- One of six stator coils; two in series make a phase, three phases in star. 120,000 a year.
- Target: 8,400 rpm unloaded at 9 V, with four pole pairs and about 14 µWb through each coil.
- Current 1.1 A continuous, 2.4 A at the start; 40 °C air, 21 K/W from winding to air.
- Datum: motor axis and the core's mid-plane.
- Former: 5.1 mm wide, 4.4 mm high, corners 0.8 mm, from radius 6.7 to 10.5 mm. Next coil 60° away.
- In front, a flex circuit 3.5 mm from the mid-plane; behind, the turning rotor at 3.7 mm, to be cleared by 0.3 mm.
- Ends: two 0.5 mm pins, 11.55 mm out and 4.2 mm to each side of the tooth, free for wrapping from 2.4 to 3.5 mm in front of the mid-plane. A foot 6.6 mm wide stands between them.

Speed sets the turns. 53.5 turns give √3 × 2 × 53.5 × 14 µWb × 4 × 0.955 = 9.9 mN m/A, right for about 8,400 rpm at 9 V. The half turn brings start and finish out on opposite sides, each by its own pin.

The wire is enamelled copper, 0.25 mm over the enamel. Four layers build 1 mm and make the coil 7.1 mm wide and 6.4 mm high. That leaves 0.3 mm to the flex and 0.5 mm to the rotor; a fifth layer would leave only 0.25 mm there. Neighbouring coils stay about 0.7 mm apart at their inner ends.

Four coils in series measure about 2 Ω. At 1.1 A and warm they lose 3.3 W, and reach about 110 °C.

The wire is wound in place and varnished. Each end passes round the foot with 0.4 mm bends and takes two turns on its pin; with solder, the wrap is 0.85 mm high.

CAD program (FreeCAD, mm):

```python
"""Coil. Four layers of enamelled wire, drawn as one ring, and its two ends, each wrapped round a pin; z runs outward along the tooth from the coil's inner end, 6.7 mm from the motor axis; y = 0 is the core's mid-plane, and the flex lies toward -y."""

import math

import FreeCAD as App
import Part
from FreeCAD import Vector

SHEETS = 8
SHEET_T = 0.35
CORE_H = SHEETS * SHEET_T
YOKE_R = 5.8  # to the flats that the teeth stand on
TOOTH_W = 3.3
SHOE_R = 11.4  # to the underside of the pole shoes
WALL = 0.8
LINER_PLAY = 0.1  # to the core, a side; the varnish fills it
LINER_R = YOKE_R + LINER_PLAY
LINER_W = TOOTH_W + 2 * LINER_PLAY
CHEEK_R = SHOE_R - LINER_PLAY  # to its outer face
PIN_D = 0.5
PIN_SPAN = 8.4  # between the two of one coil
LEDGE_W = PIN_D + 2 * WALL
LEDGE_H = 1  # the wire is wrapped between ledge and flex
LEDGE_R = CHEEK_R - WALL + LEDGE_W / 2  # to its middle
WIRE_D = 0.25  # over the enamel; the copper is 0.224
LAYER_TURNS = (14, 13, 13, 13.5)  # inward and back, twice, clear of the start; the room between flex and cup takes no fifth layer
WRAP_TURNS = 2  # round each pin
WRAP_R = 0.4  # to the wire's middle; solder fills the wrap
WRAP_H = 0.85
COIL_EDGE = 0.2
LEAD_BEND = 0.4
LEAD_INSET = 0.2  # of each end's middle, in the bundle
COIL_R = LINER_R + WALL  # its inner end
COIL_L = CHEEK_R - WALL - COIL_R
COIL_BUILD = len(LAYER_TURNS) * WIRE_D
FORMER_W = LINER_W + 2 * WALL
FORMER_H = CORE_H + 2 * WALL


def coil_leads():
    """Start and finish, each as its pin and the wire's corners: out of the winding, round the foot, to where it meets its wrap."""
    level, end = -CORE_H / 2 - LEDGE_H - (WRAP_H - WRAP_TURNS * WIRE_D) / 2, COIL_L - LEAD_INSET
    first_pin, last_pin = (Vector(side * PIN_SPAN / 2, level, LEDGE_R - COIL_R) for side in (1, -1))
    first, last = FORMER_W / 2 + LEAD_INSET, -FORMER_W / 2 - COIL_BUILD + LEAD_INSET
    start = [
        Vector(first, -CORE_H / 2, end),
        Vector(first, level, end),
        Vector(first_pin.x - WRAP_R, level, end),
        first_pin - Vector(WRAP_R, 0, 0),
    ]
    foot = Vector(last, level, end)
    to_pin = last_pin - foot
    aside = math.asin(WRAP_R / to_pin.Length)
    turn = App.Rotation(Vector(0, 1, 0), math.degrees(aside))
    finish = [Vector(last, -CORE_H / 2, end), foot, foot + turn.multVec(to_pin) * math.cos(aside)]
    return [(first_pin, start), (last_pin, finish)]


def rounded_block(width, height, radius):
    """Block of the coil's length, centred on the z axis, with its long edges rounded."""
    block = Part.makeBox(width, height, COIL_L, Vector(-width / 2, -height / 2, 0))
    return block.makeFillet(radius, [e for e in block.Edges if e.BoundBox.ZLength > COIL_L / 2])


def bent_wire(corners, radius):
    """Path through the corners, with a bend at each inner one."""
    edges = []
    at = corners[0]
    for before, corner, after in zip(corners, corners[1:], corners[2:]):
        back = (before - corner).normalize()
        ahead = (after - corner).normalize()
        half = back.getAngle(ahead) / 2
        setback = radius / math.tan(half)
        bend_start = corner + back * setback
        bend_end = corner + ahead * setback
        bend_middle = corner + (back + ahead).normalize() * (radius / math.sin(half) - radius)
        edges.append(Part.LineSegment(at, bend_start).toShape())
        edges.append(Part.Arc(bend_start, bend_middle, bend_end).toShape())
        at = bend_end
    edges.append(Part.LineSegment(at, corners[-1]).toShape())
    return Part.Wire(edges)


coil = rounded_block(FORMER_W + 2 * COIL_BUILD, FORMER_H + 2 * COIL_BUILD, WALL + COIL_BUILD)
coil = coil.makeFillet(COIL_EDGE, [e for e in coil.Edges if e.BoundBox.ZLength < COIL_L / 2])
coil = coil.cut(rounded_block(FORMER_W, FORMER_H, WALL))

for pin, corners in coil_leads():
    section = Part.Wire(Part.Circle(corners[0], corners[1] - corners[0], WIRE_D / 2).toShape())
    lead = bent_wire(corners, LEAD_BEND).makePipeShell([section], True, False)
    base = Vector(pin.x, -CORE_H / 2 - LEDGE_H, pin.z)
    wrap = Part.makeCylinder(2 * WRAP_R - PIN_D / 2, WRAP_H, base, Vector(0, -1, 0))
    wrap = wrap.cut(Part.makeCylinder(PIN_D / 2, WRAP_H, base, Vector(0, -1, 0)))
    coil = coil.fuse(lead).fuse(wrap)

result = coil.removeSplitter()
Part.show(result)
```
